This plate closes a hollow track pod and hangs it on the left of a toy's chassis, against a 70 N pull. Use the chassis's axes: x from the rear axle (forward negative), z from the chassis's top seam, y outward from the middle plane. The pod's opening, at y 27, is a belt round circles at (x, z) = (-97.4, -15.2), (-52.4, -23.2) and (-58.7, 1.9), with radii of 12.5, 8.2 and 9.0. Its screw bosses end at y 30.8, at (-88.4, -10.1), (-70.6, -13.5) and (-54.4, -10.7). A roller 6 mm wide turns at (-96.5, -23.5), y 35, on a 2 mm pin that starts at y 29. The chassis offers an upturned hook, 13 mm wide, at x -71.5, with its seat at z -21 and a slot from y 26.85 to 28.95. It also has two bosses at x -85 and -58, y 18.5, z -2.05, each behind a notch 8.2 mm wide in the chassis's side wall. A hollow lid goes on afterwards: its rim rests at z 0 between about y 23 and 26.5, and leaves room for screw heads inside. The yearly need is 100,000.

Hook and bosses suggest the fixing: drop the lower part on the hook, then screw the top down. A window 13.6 mm wide passes over the hook, and its upper edge settles into the slot, which is 2.1 mm wide for a 1.8 mm plate. The hook then holds the lower part against an outward pull.

Two tabs, 8 mm wide and about 2 mm thick, reach in over the chassis bosses and fill the height under the lid. Beside the 2.5 mm screw hole each keeps 10 mm² of section, so a 70 N pull level with the tabs would put 35 / 10 = 3.5 MPa on them. They can't do without the hook, though: the pod's screws pull about 10 mm below them, and alone each tab would bend under 35 × 10 = 350 N mm, which is 350 / 5.9 = 59 MPa at its root, where ABS bears about 40 MPa. With the hook as a prop 19 mm below the tabs, about 120 N mm is left for each, or 120 / 5.9 = 20 MPa.

The plate is ABS, drawn sideways except for the tabs' screw holes, which need a slide, and fits the opening with 0.15 mm all round. Three sunk wells bring the screw seats up to the pod's bosses. One more boss ends 0.2 mm from the roller and closes over the pin's inner end, so the pin needs no fastening.

The model, in CadQuery:

```python
"""Left pod plate, in the chassis's axes, but with outward as -y.

POD, POD_SCREWS and ROLLER give x and height in the floor's axes, in which the chassis rides RAKE degrees nose down.
"""

import math
import cadquery as cq

WHEEL_R = 31
RAKE = 4.5
AXLE_Z = -8
DRAFT = 1
WALL, THIN = 1.8, 1.5  # body mouldings, small mouldings
SMALL = dict(d=2.2, length=6.5, head=4.2, high=1.83, pilot=1.75, hole=2.5, boss=4.6, well=4.8)
PIN_SEAT = 2.05
POD = [(-96.5, 16.2, 14), (-51, 11.7, 9.7), (-59.3, 36.3, 10.5)]
POD_IN = 27
POD_OUT = 43.5
ROLLER_X, ROLLER_R, ROLLER_Y, ROLLER_WIDE, ROLLER_PIN = -95, 8, 35, 6, 12
POD_SCREWS, POD_WELL = [(-88, 22), (-70, 20), (-54, 24)], 3.8
POD_TABS, TAB_WIDE, TAB_T, TAB_SCREW_Y = (-85, -58), 8, 2, 18.5
HOOK_X = -71.5
HOOK_Z = -21
HOOK_WIDE = 13
HOOK_T = 2.5


def step(point, length, angle):
    return point[0] + length * math.cos(math.radians(angle)), point[1] + length * math.sin(math.radians(angle))


def left(y):
    """The upright plane y to the left of the middle: it is sketched in x and z, and faces left."""
    return cq.Workplane("XZ", origin=(0, -y, 0))


def posts(plane, spots, d, height, taper=DRAFT):
    """Round posts or cored holes, d across on the plane. They narrow away from it by the taper; a negative height runs backward."""
    end = d / 2 - abs(height) * math.tan(math.radians(taper))
    post = cq.Solid.makeCone(d / 2, end, abs(height), cq.Vector(0, 0, 0), cq.Vector(0, 0, math.copysign(1, height)))
    return plane.pushPoints(spots).eachpoint(lambda loc: post.moved(loc), True)


def belt(plane, circles, grow=0):
    """The outline of a belt round circles (x, y, radius) that are listed anticlockwise."""
    runs = []
    for (x0, y0, r0), (x1, y1, r1) in zip(circles, [*circles[1:], circles[0]]):
        out = math.degrees(math.atan2(y1 - y0, x1 - x0) - math.acos((r0 - r1) / math.hypot(x1 - x0, y1 - y0)))
        runs.append((step((x0, y0), r0 + grow, out), step((x1, y1), r1 + grow, out)))
    outline = plane.moveTo(*runs[0][0])
    for (_, end), (after, _) in zip(runs, [*runs[1:], runs[0]]):
        outline = outline.lineTo(*end).tangentArcPoint(after, relative=False)
    return outline.close()


def pod_plane(y):
    """A side plane of the left pod, sketched in x and the height over the floor."""
    sin, cos = math.sin(math.radians(RAKE)), math.cos(math.radians(RAKE))
    return cq.Workplane(
        cq.Plane(origin=(-WHEEL_R * sin, -y, AXLE_Z - WHEEL_R * cos), xDir=(cos, 0, -sin), normal=(0, -1, 0))
    )


POD_FLARE = (POD_OUT - POD_IN) * math.tan(math.radians(DRAFT))
ROLLER = (ROLLER_X, ROLLER_R)


def make_pod_plate_left():
    """Closes the pod. It drops on the chassis's hook by a window, and is screwed down by two tabs."""
    plate = belt(pod_plane(POD_IN), POD, POD_FLARE - WALL - 0.15).extrude(WALL)

    # screw wells
    plate = (
        plate.union(posts(pod_plane(POD_IN + WALL), POD_SCREWS, SMALL["well"] + 2.8, POD_WELL - WALL))
        .cut(posts(pod_plane(POD_IN), POD_SCREWS, SMALL["well"], POD_WELL - THIN))
        .cut(pod_plane(POD_IN + POD_WELL).pushPoints(POD_SCREWS).circle(SMALL["hole"] / 2).extrude(-THIN))
    )

    # roller boss, with a lead-in to the pin's seat
    boss = ROLLER_Y - ROLLER_WIDE / 2 - 0.2
    lead = 0.3
    plate = (
        plate.union(posts(pod_plane(boss), [ROLLER], 4.4, POD_IN + 1 - boss, -DRAFT))
        .cut(pod_plane(boss).pushPoints([ROLLER]).circle(PIN_SEAT / 2).extrude((ROLLER_WIDE - ROLLER_PIN) / 2 - 0.1))
        .cut(posts(pod_plane(boss), [ROLLER], PIN_SEAT + 2 * lead, -1.2 * lead, 45))
    )

    # drafted tabs
    reach = TAB_SCREW_Y - 3.3 - POD_IN
    less = abs(reach) * math.tan(math.radians(0.5))
    for x in POD_TABS:
        tab = (
            left(POD_IN)
            .center(x, -TAB_T / 2)
            .rect(TAB_WIDE, TAB_T + 0.1)
            .workplane(offset=reach)
            .rect(TAB_WIDE - 2 * less, TAB_T + 0.1 - 2 * less)
            .loft(ruled=True)
        )
        plate = plate.union(tab)
    plate = plate.cut(
        cq.Workplane("XY", origin=(0, 0, 1))
        .pushPoints([(x, -TAB_SCREW_Y) for x in POD_TABS])
        .circle(SMALL["hole"] / 2)
        .extrude(-TAB_T - 2)
    )

    # hook window
    return plate.cut(
        left(POD_IN)
        .center(HOOK_X, HOOK_Z - HOOK_T - 0.15)
        .rect(HOOK_WIDE + 0.6, 2 * HOOK_T + 0.6)
        .extrude(WALL)
    )


result = make_pod_plate_left()
```
